Design the slow gear of a wheel drive. It turns with a 17 mm axle at up to 230 rpm and is driven by a hardened pinion of 20 teeth, module 1, 20° pressure angle, 14 wide, at 40 mm centre distance.

Measure along the axle from its 21 mm collar, which the gear sits against. The pinion covers −0.5 to 13.5. A ball bearing's inner ring, 22.8 across, must bear on the gear at 14.5, while the bearing's outer ring and the housing must not touch it. This length sets the axle's end play, so hold it within 0.03. The axle has a 5 × 5 × 12 round-ended key, centred at 7.5 and standing 2 above the shaft.

Peak torque is 15 N m in both directions, with shocks from braking. The gear runs in grease in a closed case. We build 100 a year.

A 40 mm centre distance with a 20-tooth pinion gives 60 teeth, 62 across the tips. At 15 N m the tooth force is 15 / 0.030 = 500 N. Over a 13 mm face that bends a tooth with 500 / (13 × 1 × 0.42) = 92 MPa. The small teeth also need a hard surface against the hardened pinion, so I use 42CrMo4: turned, broached, hobbed and hardened, with the bore and both end faces ground afterwards, since hardening moves them and the 14.5 between them must hold within 0.03.

The remaining 1.5 of the length is a boss, 21 across, that touches only the bearing's inner ring. It saves a loose spacer and its tolerance.

The keyway reaches 10.8 from the centre, just past the boss's 10.5 radius. It therefore runs clean out through the boss and leaves no thin hardened sliver. The key's flat sides carry about 127 MPa at peak. The bore is 17.03, so the gear slides on, with a lead-in at both ends. The disc stays solid.

The model, in CadQuery:

```python
"""Gear wheel.

The axle is z. The collar's face is z = -19.5, and the brief's lengths run from there towards -z, to the bearing at z = -34.
"""

import math
import cadquery as cq

MODULE = 1
GEAR_TEETH = 60
BACKLASH = 0.08
CASE_T = 34
BORE_LEAD = 0.3
BEARING_BORE = 17
GEAR_Z = -19.5
GEAR_W = 13
GEAR_BOSS_D = 21
KEY_W = 5
KEY_ROOM = 2.3

GEAR_BORE = BEARING_BORE + 0.03


def polar(r, angle):
    return (r * math.cos(math.radians(angle)), r * math.sin(math.radians(angle)))


def teeth(workplane, count):
    """An involute spur gear of 20 degrees, with a tooth on +x."""
    pitch = MODULE * count / 2
    base, tip, root = pitch * math.cos(math.radians(20)), pitch + MODULE, pitch - 1.25 * MODULE
    involute = lambda r: math.tan(math.acos(base / r)) - math.acos(base / r)
    half = lambda r: math.degrees((math.pi * MODULE / 2 - BACKLASH) / (2 * pitch) + involute(pitch) - involute(r))
    radii = [root + (tip - root) * k / 4 for k in range(5)]
    profile = workplane.moveTo(*polar(root, -half(root)))
    for k in range(count):
        a = 360 * k / count
        profile = (
            profile
            .spline([polar(r, a - half(r)) for r in radii[1:]], includeCurrent=True)
            .threePointArc(polar(tip, a), polar(tip, a + half(tip)))
            .spline([polar(r, a + half(r)) for r in radii[-2::-1]], includeCurrent=True)
            .threePointArc(polar(root, a + 180 / count), polar(root, a + 360 / count - half(root)))
        )
    return profile.close()


def keyed_bore(bore, key, room, z0, z1):
    """A bore with a lead-in at both ends and a keyway on +x."""
    r = bore / 2
    hole = (
        cq.Workplane("XZ")
        .polyline([(0, z0), (r + BORE_LEAD, z0), (r, z0 + BORE_LEAD), (r, z1 - BORE_LEAD), (r + BORE_LEAD, z1), (0, z1)])
        .close()
        .revolve(360, (0, 0, 0), (0, 1, 0))
    )
    keyway = cq.Workplane("XY", origin=(0, 0, z0)).box(r + room, key, z1 - z0, centered=(False, True, False))
    return hole.union(keyway)


def make_gear_wheel():
    gear = teeth(cq.Workplane("XY", origin=(0, 0, GEAR_Z)), GEAR_TEETH).extrude(-GEAR_W)
    boss = cq.Workplane("XY", origin=(0, 0, -CASE_T)).circle(GEAR_BOSS_D / 2).extrude(CASE_T + GEAR_Z)
    return gear.union(boss).cut(keyed_bore(GEAR_BORE, KEY_W, KEY_ROOM, -CASE_T, GEAR_Z))


result = make_gear_wheel()
```
